Our spraying drone has two rectangular aluminium beams that double as cable ducts. They are sawn tube, 26 × 46 mm inside, and the sawn edges would chafe the cables. Design the piece that sits in each open end and guides the cable out.

In one beam the cable is a braided power pair about 15 mm across, in the other a 6.4 mm signal cable. Both leave 3.5 mm inboard of the beam's centre and 5 mm above it. A 7 mm upright tube stands inside the beam, with its near face 9.5 mm from the beam's end, so stay clear of it. Nothing pulls on the piece except vibration and the cable's own weight. It gets damp and meets traces of spray. Both beams and both ends should take the same piece; we need 8,000 a year.

The piece only has to stay put and be softer than the cable's jacket, so I use a plain EPDM block, die cut from 5 mm sheet. A flat profile needs no mould.

The outline is 26.6 × 46.6 mm, 0.3 mm over the beam's inside on every face, so it holds by its own squeeze. The corners have a 1 mm radius.

One 15 mm hole sits 3.5 mm inboard and 5 mm up. It fits the power pair closely and leaves the signal cable loose, which is acceptable because this piece guards an edge and does not seal. About 2 mm of rubber remains between the hole and the inboard wall. At 5 mm thick it ends 4.5 mm short of the upright tube. The profile is the same from both faces, so turning it over suits the opposite beam.

The model, in build123d:

```python
"""Beam grommet. Pressed into a beam's end; it keeps the cable off the sawn edges."""

from build123d import *

BEAM_X = 143
BEAM_W = 30
BEAM_H = 50
BEAM_WALL = 2
FLOOR = -33
WAY_X, WAY_Z, WAY_D, BEAM_GROMMET_T = 139.5, -3, 15, 5  # the cables' way out of the beams

with BuildPart() as plug:
    with BuildSketch():
        RectangleRounded(BEAM_W - 2 * BEAM_WALL + 0.6, BEAM_H - 2 * BEAM_WALL + 0.6, 1)
        with Locations((WAY_X - BEAM_X, WAY_Z - FLOOR - BEAM_H / 2)):
            Circle(WAY_D / 2, mode=Mode.SUBTRACT)
    extrude(amount=BEAM_GROMMET_T / 2, both=True)

result = plug.part
```
